A robot's plastic deck cover, 4 mm thick on average but up to 5.5 mm on top as formed, is held down at four points beside its steel frame tubes, which are 30 mm square with corners rounded to 4 mm. At each point something must reach out from the tube's vertical side and take an M4 × 10 screw, which comes from above through a 1 mm washer and the cover. The screw's axis is 12 mm from the tube's side, and the cover's underside is level with the tube's top. Equipment on the deck bears on the frame elsewhere, so allow only for a hand leaning on the cover, 200 N. Indoor use; 1,200 a year.

A small plate on the tube's side is enough, with the thread cut straight into it so that there is no loose nut under the cover. The screw has 10 - 1 - 4 = 5 mm left below a 4 mm cover, so I make the plate 5 mm thick. That gives seven turns of M4. Below a 5.5 mm cover 3.5 mm are left, which is five turns and still enough to hold it down.

It is laser-cut from S235, 24 mm wide and 22 mm long, with the tapped hole 12 mm from the straight edge that is welded to the tube. The tube's rounded corner leaves a groove above this edge; one weld fills it, no higher than the plate's top so that the cover lies flat, and a second runs underneath. The cover can press on the plate's free end, so a hand's 200 N at 22 mm gives 4.4 N m. On a section of 24 × 5 mm that is 44 MPa.

The two free corners are rounded to 6 mm. The tab is tumbled, then powder-coated with the frame, with a plug in the thread to keep the powder out.

CAD program (build123d, mm):

```python
"""Shell tab. The origin is on the screw's axis, in the plate's top face; the tube's side is at x = 12."""

import math
from build123d import *

THROUGH = 1000
POST_X = 200
SHELL_SCREWS = [(i * 173, y) for i in (-1, 1) for y in (-50, 250)]
TUBE = 30
INNER_X = POST_X - TUBE / 2
PLATE = 5
TAB_W, TAB_L = 24, 22
CUT = Mode.SUBTRACT


def level(z):
    """Sketch plane (x, y) at a height; a positive amount extrudes upward."""
    return Plane.XY.offset(z)


def outline(plane, *corners):
    """A polygon; a corner's third number is its radius."""
    spots, edges = [], []
    for a, b, c in zip([corners[-1], *corners], corners, [*corners[1:], corners[0]]):
        p = Vector(*b[:2])
        if len(b) < 3 or b[2] <= 0:
            spots.append((p, None, p))
            continue
        u, v = (Vector(*a[:2]) - p).normalized(), (Vector(*c[:2]) - p).normalized()
        half = math.acos(u.dot(v)) / 2
        back = b[2] / math.tan(half)
        spots.append((p + u * back, p + (u + v).normalized() * (b[2] / math.sin(half) - b[2]), p + v * back))
    for (start, crown, end), following in zip(spots, [*spots[1:], spots[0]]):
        if crown is not None:
            edges.append(Edge.make_three_point_arc(start, crown, end))
        if (following[0] - end).length > 1e-6:
            edges.append(Edge.make_line(end, following[0]))
    face = Face(Wire(edges))
    return plane * (face if face.normal_at().Z > 0 else -face)


def circles(plane, d, spots=((0, 0),)):
    return [plane * Pos(a, b) * Face(Wire.make_circle(d / 2)) for a, b in spots]


def drill(plane, d, spots=((0, 0),), depth=None):
    """Holes square to a plane: right through, or to a depth under it."""
    extrude(circles(plane, d, spots), amount=-depth if depth else THROUGH, both=not depth, mode=CUT)


with BuildPart() as part:
    edge = INNER_X - SHELL_SCREWS[-1][0]
    extrude(outline(level(0), (edge, -TAB_W / 2), (edge, TAB_W / 2), (edge - TAB_L, TAB_W / 2, 6), (edge - TAB_L, -TAB_W / 2, 6)), amount=-PLATE)
    drill(level(0), 4)

result = part.part
```
